In a robot's elbow, three gears turn on one axis. This is the foremost. It drives a reducer's input shaft and carries the front bearing of the gear behind it.

Positions are from the front of its teeth, plus to the rear:
- Input shaft: 36 mm, from a shoulder at -14 to its end at +18, with a 6 mm key whose top is 20.2 mm from the axis. The gear must sit tight on it.
- Idler: 69 teeth, module 1.5, 20°, at 81 mm centres, covering -2 to +15.
- Bearing: 30 × 42 × 7 mm, its front at +21, outer ring set in retaining compound.
- Gearcase: cast aluminium, its unmachined wall 31.1 mm below the axis at 0 and falling away slightly to the rear.
- Torque 3.4 N m, peaks of 8.4; 3,625 rpm, reversing, in grease.

Teeth can be hobbed here but not ground. Annual quantity: 600.

With 81 mm centres and a 69-tooth idler, this gear has 39 teeth and is 61.5 mm over the tips. The teeth are 14 mm wide, and the idler overlaps them on both sides.

Everything depends on the teeth, shaft bore and bearing seat running true to each other. I turn the blank from tempered 42CrMo4, broach the keyway, grind both bores and hob the teeth on them last. No later heat treatment can then spoil them at 11 m/s.

The bore is ground 0.024 mm under 36 for a light press on the shaft, and the key carries the torque. At +21 it steps out to the bearing's 42 mm seat, 7 mm deep and 0.024 over size to leave room for the compound. The step locates the ring.

A 52 mm hub runs from -14 to +28. It leaves 5 mm of wall round the bearing, and stays below the tooth roots so that the hob can run out.

The tips clear the gearcase's wall below them by only 0.3 mm. A casting can be out by more, and the teeth would then strike it. The gear can't shrink, as the idler and the centres fix its teeth. So I ask the gearcase's designer to lower that wall by 2 mm before the case is cast. At 0 it then lies 33.1 mm below the axis, and the tips clear it by 2.3 mm. The gear below is drawn for that wall, with its teeth at full height.

The part in FreeCAD (millimetres):

```python
"""Roll gear."""

import math
import FreeCAD as App
import Part
from FreeCAD import Vector


class Teeth:
    def __init__(self, module, count, angle=20, backlash=0.05):
        self.module = module
        self.count = count
        self.angle = angle
        self.backlash = backlash

    @property
    def pitch_r(self):
        return self.module * self.count / 2

    @property
    def tip_r(self):
        return self.pitch_r + self.module

    @property
    def root_r(self):
        return self.pitch_r - 1.25 * self.module


Z = Vector(0, 0, 1)


def polar(r, angle):
    return Vector(r * math.cos(math.radians(angle)), r * math.sin(math.radians(angle)), 0)


LEAD_IN = 0.5
GRIP = 0.006
BONDED = 0.012
SHAFT_GEAR = Teeth(1.5, 39)
GEAR_WIDTH = 14
TILT_GEAR_BEARING = (30, 42, 7)


def turned(profile):
    """A solid of revolution about Z from corners (radius, z)."""
    points = [Vector(r, 0, z) for r, z in profile]
    face = Part.Face(Part.makePolygon(points + points[:1]))
    return face.revolve(Vector(0, 0, 0), Z, 360)


def broken(profile):
    """A turned profile in which a third number chamfers that corner."""
    out = []
    for k, p in enumerate(profile):
        for q in (profile[k - 1], profile[(k + 1) % len(profile)]) if len(p) > 2 else ():
            share = p[2] / math.dist(p[:2], q[:2])
            out.append((p[0] + (q[0] - p[0]) * share, p[1] + (q[1] - p[1]) * share))
        if len(p) == 2:
            out.append(p)
    return out


def involute(base_r, r):
    angle = math.acos(min(1, base_r / r))
    return math.tan(angle) - angle


def toothed(teeth):
    """The outline of involute teeth, one of them on +x."""
    base_r = teeth.pitch_r * math.cos(math.radians(teeth.angle))
    root, tip = teeth.root_r, teeth.tip_r
    thick = math.pi * teeth.module / 2 - teeth.backlash
    foot, step, edges = max(root, base_r), 360 / teeth.count, []
    middle = (foot + tip) / 2

    def half(r):
        return math.degrees(thick / 2 / teeth.pitch_r + involute(base_r, teeth.pitch_r) - involute(base_r, r))

    def arc(a, b, c):
        edges.append(Part.Arc(a, b, c).toShape())

    def line(a, b):
        edges.append(Part.LineSegment(a, b).toShape())

    for k in range(teeth.count):
        a = k * step
        if foot > root:
            line(polar(root, a - half(foot)), polar(foot, a - half(foot)))
        arc(polar(foot, a - half(foot)), polar(middle, a - half(middle)), polar(tip, a - half(tip)))
        arc(polar(tip, a - half(tip)), polar(tip, a), polar(tip, a + half(tip)))
        arc(polar(tip, a + half(tip)), polar(middle, a + half(middle)), polar(foot, a + half(foot)))
        if foot > root:
            line(polar(foot, a + half(foot)), polar(root, a + half(foot)))
        arc(polar(root, a + half(foot)), polar(root, a + step / 2), polar(root, a + step - half(foot)))
    return Part.Face(Part.Wire(edges))


def keyway(key, z0, z1):
    """A keyway toward +x, with 0.3 of room over the key."""
    return Part.makeBox(key[1] + 0.3, key[0], z1 - z0, Vector(0, -key[0] / 2, z0))


ROLL_SHAFT, ROLL_KEY, ROLL_HUB_FRONT, NEST_4 = 36, (6, 20.2), -14, 21
ROLL_GEAR_END = NEST_4 + TILT_GEAR_BEARING[2]
ROLL_GEAR_BLANK = broken([
    (ROLL_SHAFT / 2 - 2 * GRIP, ROLL_HUB_FRONT, LEAD_IN),
    (26, ROLL_HUB_FRONT, LEAD_IN),
    (26, ROLL_GEAR_END, LEAD_IN),
    (TILT_GEAR_BEARING[1] / 2 + BONDED, ROLL_GEAR_END, LEAD_IN),
    (TILT_GEAR_BEARING[1] / 2 + BONDED, NEST_4),
    (ROLL_SHAFT / 2 - 2 * GRIP, NEST_4),
])

# The toothed ring reaches into the wall of the hub, clear of the bore and the keyway
ring = toothed(SHAFT_GEAR).extrude(Z * GEAR_WIDTH)
ring = ring.cut(Part.makeCylinder(23, GEAR_WIDTH + 2, Vector(0, 0, -1)))

part = turned(ROLL_GEAR_BLANK).fuse(ring).removeSplitter()
part = part.cut(keyway(ROLL_KEY, ROLL_HUB_FRONT, NEST_4))

result = part.removeSplitter()
Part.show(result)
```
